Two of these rings show the tens and units in a pipette's volume counter; 100,000 a year. Heights are from the ring's lower face.

The ring turns on a fixed post, 9.8 to 10.0 mm across, in a stack with a pitch of 6.2 mm. Its pinions turn on one axle, 9.8 mm from the post's axis, and have eight teeth of module 0.7, 20° pressure angle, 7 mm over the tips.

The upper pinion's teeth start at 5.0 mm and move the ring one figure, 36°, by two teeth. The lower pinion (units only) reaches up from beneath: every second tooth ends at 1.45 mm, the others at 3.35 mm. Once a turn the ring must move it by two teeth; otherwise it must keep it from turning.

The ring shows ten figures through a window. The bore around it has a radius of at least 8.6 mm. Forces are a fingertip's.

Three jobs are stacked in one acetal moulding, 15 mm across and 6.2 mm high.

The top 1.4 mm carries twenty teeth, so two teeth are 36°, one figure. They overlap the upper pinion by 1.2 mm.

The middle is a smooth drum from 2.1 to 4.8 mm. It carries the printed figures, and its rim also lies against the lower pinion's long teeth and locks them. The overlap is 3.35 − 2.1 = 1.25 mm.

Below 2.1 mm only two teeth remain, and they make the carry. One tooth space between them runs up to 4.0 mm, between two figures, so that a long pinion tooth can pass there.

The bore is 10.2 mm at the bottom and narrows slightly for draft. That leaves 1 mm of wall under the tooth roots. The teeth are thinned by 0.1 mm for backlash, and all of them draw along the axis, with the mould parted at the drum's upper edge.

The model, in FreeCAD:

```python
"""Digit ring."""

import math
import FreeCAD as App
import Part
from FreeCAD import Vector

DRAFT = 0.5
RING_R = 7.5
RING_H = 6.2
MODULE, RING_TEETH = 0.7, 20
THINNING = 0.1  # of the teeth, for backlash
RING_ROOT = 6.1
CARRY_H, LOCK_H, DRUM_H = 2.1, 4, 4.8  # levels on a ring
PLAY = 0.2
POST_D = 10

STEP = 360 / RING_TEETH


def polar(r, angle):
    return Vector(r * math.cos(math.radians(angle)), r * math.sin(math.radians(angle)), 0)


def tooth_space(first, last, bottom, height):
    """What is cut from a ring between the involute teeth at two angles."""
    floor = RING_ROOT - 0.5  # below the root, which the core fills
    tip = RING_R + 0.2
    pitch = MODULE * RING_TEETH / 2
    base = pitch * math.cos(math.radians(20))
    middle = (base + tip) / 2
    involute = lambda r: math.tan(math.acos(base / r)) - math.acos(base / r)
    half = lambda r: math.degrees((math.pi * MODULE / 2 - THINNING) / (2 * pitch) + involute(pitch) - involute(r))
    start = [polar(r, first + half(a)) for r, a in ((floor, base), (base, base), (middle, middle), (tip, tip))]
    end = [polar(r, last - half(a)) for r, a in ((floor, base), (base, base), (middle, middle), (tip, tip))]
    centre = (first + last) / 2
    edges = [
        Part.LineSegment(start[0], start[1]).toShape(),
        Part.Arc(start[1], start[2], start[3]).toShape(),
        Part.Arc(start[3], polar(tip, centre), end[3]).toShape(),
        Part.Arc(end[3], end[2], end[1]).toShape(),
        Part.LineSegment(end[1], end[0]).toShape(),
        Part.Arc(end[0], polar(floor, centre), start[0]).toShape(),
    ]
    space = Part.Face(Part.Wire(edges)).extrude(Vector(0, 0, height))
    space.translate(Vector(0, 0, bottom))
    return space


def ring_blank():
    """A smooth drum; beneath it the two carry teeth, with a gap between two numerals for the pinion's long tooth."""
    drum = Part.makeCylinder(RING_R, RING_H - PLAY, Vector(0, 0, PLAY))
    return drum.cut([
        tooth_space(STEP / 2, 1.5 * STEP, 0, LOCK_H),
        tooth_space(1.5 * STEP, 360 + STEP / 2, 0, CARRY_H),
    ])


# The core has its seam under a tooth, so that no root face is split
core = Part.makeCylinder(RING_ROOT, RING_H)
core.rotate(Vector(0, 0, 0), Vector(0, 0, 1), STEP / 2)

bore_r = (POST_D + PLAY) / 2
bore = Part.makeCone(bore_r, bore_r - RING_H * math.tan(math.radians(DRAFT)), RING_H)

spaces = [tooth_space((k + 0.5) * STEP, (k + 1.5) * STEP, DRUM_H, RING_H) for k in range(RING_TEETH)]

result = ring_blank().cut(spaces).fuse(core).cut(bore).removeSplitter()
Part.show(result)
```
